In a hot-melt jet valve, a 3 mm needle passes from a brass glue block at 120 °C up into an air cylinder that should stay below about 60 °C. An insulating spacer lies between them. We need the bush that lines up block and cylinder and surrounds the needle.

On the needle's axis, z = 0 is the floor of a pocket in the brass block, 8.00 mm across and 2 mm deep. The spacer follows from z = 2 to 12, with a 9 mm hole and a 2.5 mm side drain at half height. The cylinder has a matching pocket whose floor is at z = 14. Behind the two floors sit the stem seals, in seats 5.9 mm across below and 5.6 mm above; the bush must keep them in.

Two screws clamp the stack, and their force must go through the spacer only. Anything that leaks past a seal must reach the drain. The needle strokes 1.5 mm many times a second. 300 a year.

Heat decides the material. The bush has a section of 43 mm² and is 13.8 mm long; in brass it would carry about 23 W across a difference of 65 K. In PPS-GF40, at about 0.3 W/m K, it carries less than 0.1 W, and it stands 120 °C. It is turned from bar.

The outside is 7.98 mm, which gives 0.02 mm of play in both pockets, so block and cylinder line up again after each cleaning. The length leaves 0.2 mm free between the pocket floors, and the clamping force passes through the spacer. The end faces cover both seal seats. Chamfers of 0.25 mm lead the ends in.

The bore is 3.05 mm and clears the needle by 0.05 mm. A 4 mm cross hole at mid-length opens it to the 0.5 mm gap inside the spacer. Leakage reaches the drain through that gap however the bush is turned.

CAD program (FreeCAD, mm):

```python
"""Needle guide. Its ends pilot fluid block and cylinder on one axis and keep both stem seals in; the cross hole drains its bore."""

import FreeCAD as App
import Part
from FreeCAD import Vector

LEAD_IN = 0.5
SEAL_BLOCK = (22, 26, 10)
NEEDLE_D = 3
GUIDE_D = 8
GUIDE_PILOT = 2
GUIDE_PLAY = 0.02
GUIDE_BORE = NEEDLE_D + 0.05
GUIDE_WEEP = 4
GUIDE_END_PLAY = 0.2  # the stack screws clamp the seal block, never the guide
GUIDE_L = SEAL_BLOCK[2] + 2 * GUIDE_PILOT - GUIDE_END_PLAY

guide = Part.makeCylinder((GUIDE_D - GUIDE_PLAY) / 2, GUIDE_L)
guide = guide.makeChamfer(LEAD_IN / 2, [e for e in guide.Edges if isinstance(e.Curve, Part.Circle)])

bore = Part.makeCylinder(GUIDE_BORE / 2, GUIDE_L)
weep = Part.makeCylinder(GUIDE_WEEP / 2, GUIDE_D, Vector(GUIDE_D / 2, 0, GUIDE_L / 2), Vector(-1, 0, 0))
guide = guide.cut(bore).cut(weep)

result = guide
Part.show(result)
```
